- Houses breakers, contactors and a control board in an air conditioner's outdoor air bay: rain mist, dust, -30 to +55 °C. IP55.
- Datum: centre of the back face; x right, y up, z toward the lid.
- Room: x -211 to +240, y -268 to +317, z 0 to 153, with lid and screws.
- Two posts behind have M5 nuts at x ±130, y ±178.
- Contents: a 320 and a 195 long DIN rail on M4 studs, at least 150 apart; a 100 x 160 board on four M3 standoffs, 88 x 148 apart; an M6 earth stud. The deepest device reaches z 106.
- Seven cables or looms leave upward by glands: one M20, four M16, one M25, one M40. One M16 leads right, to the compressor.
- The lid is screwed on over 3 mm foam that must be squeezed to 2.
- Losses 25 W, without a fan.
- 2,000 a year.

The contents set the size. The long rail needs 320, and the short rail beside the board needs about 300, so the box is 330 wide. At 400 high the rails sit 160 apart. A depth of 140 leaves over 30 before the deepest device for wires.

It is one sheet of 1.5 mm galvanised steel, laser cut and folded. The corners are welded shut before powder coating, since open ones would let mist in.

An 18 mm lip runs round the mouth and on round its corners, so the foam bears everywhere. Six 7.1 holes in it take standoffs that stop the lid at 2 mm of foam.

The gland holes are 0.3 over thread size, seven in the top wall and one in the right. The back has holes for the posts' screws, the rails' studs, the board and the earth stud.

Walls, back and lid offer 0.47 m². At about 8 W/m²K, 25 W warm the box by 7 K, so it needs no vents.

CAD program (CadQuery, mm):

```python
"""Electrical box. The side lips run on round the corners, so that the seal bears everywhere. The corners are welded shut before coating; without the beads."""

import cadquery as cq

T = 1.5
CLEAR = {3: 3.4, 4: 4.5, 5: 5.5, 6: 6.6, 8: 9, 10: 11}
CLINCH_HOLE = {3: 4.2, 4: 5.4, 5: 6.4}
SEAL_STOP = 7.1
BOX, BOX_LIP = (330, 400, 140), 18
BOX_POSTS = (-130, 130)
BOX_LEVELS = (-178, 178)
LID_SCREWS = [(x, y) for x in (-175, 175) for y in (-160, 0, 160)]
DIN_L = 320
SHORT_DIN_L = 195
DIN_STUD_IN = 10
BOX_RAILS = {"DIN rail-2": (0, -95), "Short DIN rail-1": (-42, 65)}
CONTROL_AT = (110, 75)
CONTROL_HOLES = [(x, y) for x in (-44, 44) for y in (-74, 74)]
EARTH_AT = (-142, -155)
EARTH_STUD = 6
GLAND_KINDS = {"Lead gland": (12, 5), "Cable gland": (16, 10), "Feeder gland": (20, 13), "Outdoor loom gland": (25, 17), "Tray loom gland": (25, 17),
               "Loom gland": (40, 28)}  # thread and bore
GLAND_PLAY = 0.3
BOX_GLANDS = {"feeder": (-132, 27), "indoor fan": (-95, 27), "outdoor fan": (-78, 68), "heaters": (-42, 47), "compressor": (2, 78),
              "outdoor signals": (82, 50), "indoor signals": (130, 98)}  # x and z in the box's top wall
BOX_SIDE_GLANDS = {"crankcase": (-165, 85)}  # y and z in its right wall
DIN_STUDS = {rail: [side * (length / 2 - DIN_STUD_IN) for side in (-1, 1)] for rail, length in zip(BOX_RAILS, (DIN_L, SHORT_DIN_L))}


def at_x(x):
    return cq.Workplane("YZ", origin=(x, 0, 0))


def at_y(y):
    """Sketches lie in x and z; a positive extrusion runs down, toward -y."""
    return cq.Workplane("XZ", origin=(0, y, 0))


def at_z(z):
    return cq.Workplane("XY", origin=(0, 0, z))


def gland_kind(cable):
    return {"indoor signals": "Loom gland", "outdoor signals": "Outdoor loom gland", "tray signals": "Tray loom gland", "feeder": "Feeder gland",
            "display": "Lead gland", "cut-out": "Lead gland"}.get(cable, "Cable gland")


def gland_hole(cable):
    """For glands M12 to M40 x 1.5."""
    return GLAND_KINDS[gland_kind(cable)][0] + GLAND_PLAY


def pairs(x, level):
    return [(side * x, level) for side in (-1, 1)]


def folded_walls(across, half, run, height, t, lip):
    """Floor and two opposite walls with outward lips, bent from one sheet; the walls run on to the corners."""
    return (
        across
        .moveTo(0, 0)
        .lineTo(half - 2 * t, 0)
        .tangentArcPoint((2 * t, 2 * t))
        .lineTo(half, height - 2 * t)
        .tangentArcPoint((t, t))
        .lineTo(half + lip, height - t)
        .lineTo(half + lip, height)
        .lineTo(half + t, height)
        .tangentArcPoint((-2 * t, -2 * t))
        .lineTo(half - t, 2 * t)
        .tangentArcPoint((-t, -t))
        .lineTo(0, t)
        .mirrorY()
        .extrude(run - 2 * t, both=True)
        .union(
            across.pushPoints(pairs(half - t / 2, height / 2))
            .rect(t, height - 6 * t)
            .extrude(run - t - 0.2, both=True, combine=False)
        )
    )


def open_box(length, width, height, t, lip):
    """Floor on z = 0 and four walls that close at the corners, with an outward lip."""
    return folded_walls(at_y(0), length / 2, width / 2, height, t, lip).union(
        folded_walls(at_x(0), width / 2, length / 2, height, t, lip)
    )


lip = BOX_LIP - T - 0.5
box = (
    open_box(*BOX, T, BOX_LIP)
    .union(
        at_z(BOX[2])
        .pushPoints(pairs(BOX[0] / 2 + BOX_LIP - lip / 2, 0))
        .rect(lip, BOX[1] + 2 * BOX_LIP)
        .extrude(-T)
    )
    .union(
        at_z(BOX[2])
        .pushPoints([(0, side * (BOX[1] / 2 + BOX_LIP - lip / 2)) for side in (-1, 1)])
        .rect(BOX[0] + 2 * T, lip)
        .extrude(-T)
    )
)

floor_holes = [
    (CLEAR[5], [(x, y) for x in BOX_POSTS for y in BOX_LEVELS]),
    (4, [(x + stud, y) for rail, (x, y) in BOX_RAILS.items() for stud in DIN_STUDS[rail]]),
    (EARTH_STUD, [EARTH_AT]),
    (CLINCH_HOLE[3], [(CONTROL_AT[0] + x, CONTROL_AT[1] + y) for x, y in CONTROL_HOLES]),
]
for d, centres in floor_holes:
    box = box.cut(at_z(0).pushPoints(centres).circle(d / 2).extrude(T))

box = box.cut(at_z(BOX[2]).pushPoints(LID_SCREWS).circle(SEAL_STOP / 2).extrude(-T))

for cable, centre in BOX_GLANDS.items():
    box = box.cut(at_y(BOX[1] / 2).moveTo(*centre).circle(gland_hole(cable) / 2).extrude(T))
for cable, centre in BOX_SIDE_GLANDS.items():
    box = box.cut(at_x(BOX[0] / 2).moveTo(*centre).circle(gland_hole(cable) / 2).extrude(-T))

result = box
```
